- The single handle in the middle of a wide nursery drawer, worked with one hand, often from above.
- Datum: centre of its back, which lies flat on a cane-covered drawer front.
- Two 4 mm wood screws come through the front, 64 mm apart on the horizontal centre line, and stand 17 mm out of it.
- A jerk on a sticking drawer: 200 N straight out.
- The cane field is 130 mm high; the pull stays inside it. It may stand out 30 mm at most.
- Children fall against it, so no sharp corners.
- Natural wood look. 4,500 a year, from a small joinery.

Ash, with the grain lengthwise, takes the screws across the grain, where they hold well. The fingers pull in the hollow, about 11 mm below the screws, and the pull tips about its upper back edge, 13 mm above them, so each screw carries 200 × 24 / 13 / 2, or about 185 N. Ash holds a 4 mm screw, 17 mm deep, to well over 1,000 N. The pilots are 19 mm deep, a little more than the screws' reach, in a block that stands 25 mm out, so they stay blind.

The pull is 100 mm long and 26 mm high, which leaves 18 mm of wood beyond each screw. A hollow along the underside, cut to an 8 mm radius and 4 mm deep, gives the fingertips an edge to hook behind. It is shallow, and stays more than 7 mm clear of the pilots.

For a child's head, the upper front edge has a 20 mm radius, the lower one 5 mm, and the ends are full half-rounds. The edge where each end meets the front is still square, and must be sanded round before this is safe for a child. The back is left flat, to sit on the cane and to hold the piece in the jig. Strip is shaped on the router, cut, drilled and varnished.

The part in CadQuery (millimetres):

```python
"""Pull."""

import cadquery as cq

PULL_L, PULL_H, PULL_D, PULL_R, PULL_LIP_R = 100, 26, 25, 20, 5
COVE_R, COVE_D, COVE_Y = 8, 4, 10  # finger hollow under the pull
PULL_CENTRES = 64
HANDS = LEFT, RIGHT = -1, 1
PILOT_D, PILOT_DEPTH = round(0.7 * 4, 1), 19  # screw pilots

outline = cq.Workplane("XZ").slot2D(PULL_L, PULL_H).extrude(PULL_D)

cove = (
    cq.Workplane("YZ")
    .center(-COVE_Y, COVE_D - COVE_R - PULL_H / 2)
    .circle(COVE_R)
    .extrude(PULL_L / 2, both=True)
)

pull = (
    cq.Workplane("XY", origin=(0, -PULL_D, 0))
    .box(PULL_L, PULL_D, PULL_H, centered=(True, False, True))
    .edges("|X and <Y and >Z")
    .fillet(PULL_R)
    .edges("|X and <Y and <Z")
    .fillet(PULL_LIP_R)
    .intersect(outline)
    .cut(cove)
    .faces(">Y")
    .workplane(origin=(0, 0, 0))
    .pushPoints([(h * PULL_CENTRES / 2, 0) for h in HANDS])
    .hole(PILOT_D, PILOT_DEPTH)
)

result = pull
```
